Eight joint drives in each robot's arms, so 320 a year, need a partition between motor and reducer that carries the rotor's front bearing and keeps a 0.5 mm air gap even. Along the drive's axis, with z = 0 on the rear face of the link's ring and positive towards the reducer, the ring is at least 74 mm outside with a 60 mm bore, which the reducer fills down to z = 1.7; the motor housing, 72 over 60 with a 0.5 mm lead-in at the bore's mouth, closes from behind, in the upper arm inside a 73 mm tube. The bearing is a 6803, 26 mm outside, lying from z = -4.5 to 0.5, the windings start at z = -3.5 between diameters of 40 and 56 and the rotor at z = -6, and six M3 screws on a 66 mm circle clamp ring, partition and housing together.

The air gap is only 0.5 mm, so the front bearing has to run true to the motor housing. The shield is turned from 7075, with both spigots and the bearing seat on one axis.

A 2 mm flange is clamped between ring and housing, with six 3.4 mm holes for the screws. A spigot of 59.96 mm enters the ring by 1.5 mm, just short of the reducer. One of the same diameter enters the housing by 2 mm. With 0.04 mm of play in each 60 mm bore, neither jams. But the housing's lead-in takes 0.5 mm of the rear one and its own chamfer 0.3 mm, so a spigot of 1 mm, ending level with the middle, leaves only 0.2 mm to centre the bearing, and a slightly larger chamfer leaves none. The rear spigot therefore goes on as a rim, 59.96 mm outside and 57 mm inside, down to z = -4: it centres over 1.2 mm and clears the windings by 0.5 mm all round.

The middle is 4.5 mm thick and ends at z = -3, 0.5 mm before the windings. A hub 31 mm across goes on to z = -4.5, inside the windings and 1.5 mm short of the rotor, so the 5 mm bearing is held over its full width.

The seat is 25.98 mm, a light press. A 1 mm lip on the reducer's side stops the bearing.

The model, in CadQuery:

```python
"""Small shield. Here z = 0 is the drive's output face; the rear face of the link's ring lies at z = -25."""

import cadquery as cq

CLEARANCE = {2: 2.4, 2.5: 2.9, 3: 3.4, 4: 4.5, 5: 5.5, 6: 6.6}  # ISO 273 medium
SLIP = 0.04
PRESS = 0.02  # interference of a bearing's outer ring or a bush; its inner ring has half
LEAD = 0.5  # lead-in chamfer
SMALL = dict(d=72, bore=60, bearing=10, flange=5, ring=10, screw=3, count=6)
SHIELD = 2
SPIGOT = 1.5
ROTOR_BEARING = (17, 26, 5)  # 6803


def turned(*profile):
    """Revolves a profile of (diameter, z) about z."""
    points = [(d / 2, z) for d, z in profile]
    return cq.Workplane("XZ").polyline(points).close().revolve(360, (0, 0), (0, 1))


def stack_seats(drive, z=0.0):
    """The screws that draw a drive together."""
    return cq.Workplane("XY", origin=(0, 0, z)).polarArray((drive["d"] + drive["bore"]) / 4, 180 / drive["count"], 360, drive["count"])


ROTOR_SEAT = ROTOR_BEARING[1] - PRESS
drive = SMALL

# Heights along a drive's axis, from the output face down.
ring_back = -drive["bearing"] - drive["flange"] - drive["ring"]
gear_back = ring_back + SPIGOT
mouth = ring_back - SHIELD
front_bearing = gear_back - 1 - ROTOR_BEARING[2]

(_, bearing_d, bearing_w), d, bore = ROTOR_BEARING, drive["d"], drive["bore"]
spigot = bore - SLIP
shield = turned(
    (bearing_d - 2, gear_back), (spigot - 2 * LEAD, gear_back), (spigot, gear_back - LEAD), (spigot, ring_back), (d, ring_back), (d, mouth),
    (spigot, mouth), (spigot, mouth - 2 + 0.3), (spigot - 0.6, mouth - 2), (bore - 3, mouth - 2), (bore - 3, mouth - 1),  # rim round the windings
    (bearing_d + 5, mouth - 1), (bearing_d + 5, front_bearing),
    (bearing_d + 2 * LEAD, front_bearing), (ROTOR_SEAT, front_bearing + LEAD), (ROTOR_SEAT, front_bearing + bearing_w), (bearing_d - 2, front_bearing + bearing_w),
)
shield = shield.cut(stack_seats(drive, ring_back).circle(CLEARANCE[drive["screw"]] / 2).extrude(-SHIELD))

result = shield
```
